At the heel of a pallet truck, the fork's outer flange runs alongside the wall of the battery box with a narrow gap between them. Tie the two together there.

Measured from the load face (x), the centre line (y) and the floor (z), the flange's outer face is at y 300. It ends at x 95 and spans z 25 to 85. Its top 16.35 mm is the curve of a bend. The wall's inner face is at y 309.65. It begins at x 24 and its lower edge is at z 30. Both are 6.35 mm S355, and the fork frame is welded throughout.

Allow for half the payload, 7.4 kN, passing down through this joint, many times a shift. There is one joint on each side of the truck, so 400 a year.

The gap is 9.65 mm. A plate of 9.53 mm fills it with 0.12 mm to spare on paper. Rolled plate and folded walls vary by more than that, so the fork stays loose until the packer is in, and fork, packer and wall are then clamped together for welding. That leaves almost no gap for the welds to bridge. S355 matches the plates on either side and welds to them without trouble.

The flat part of the flange ends at z 68.65, where the bend begins, and the packer stops there. Higher up, it would touch only the curve and leave a wedge behind it.

On the other three sides it stays 4 mm inside the overlap, from x 28 to 91 and up from z 34. This leaves a groove between flange and wall for the weld to lie in. The result is a block of 63 × 34.65 mm with 4 mm corners, so the bead can run round without a sharp turn.

It is laser-cut and welded in as cut. There are no holes and nothing to machine.

The model, in FreeCAD:

```python
"""Heel packer. Ties a fork's outer flange to the battery box's side wall, clear of the flange's bend.

x and z are measured as on the truck; y = 0 is the middle of the packer's thickness, 304.77 from the truck's centre line.
"""

import FreeCAD as App
import Part
from FreeCAD import Vector

T2 = 2.28
T3 = 3.04
T5 = 4.76
T6 = 6.35
T10 = 9.53
BEND_R = {T2: 2.5, T3: 4, T5: 6, T6: 10}  # inside bend radius of each gauge
FORK_TOP = 85
FORK_TAIL = 95
BOX_BOTTOM = 30
HEEL_NOTCH = 24

back, front, low, high = HEEL_NOTCH + 4, FORK_TAIL - 4, BOX_BOTTOM + 4, FORK_TOP - T6 - BEND_R[T6]
packer = Part.makeBox(front - back, T10, high - low, Vector(back, -T10 / 2, low))
packer = packer.makeFillet(4, [e for e in packer.Edges if e.BoundBox.YLength > T10 / 2])

result = packer
Part.show(result)
```
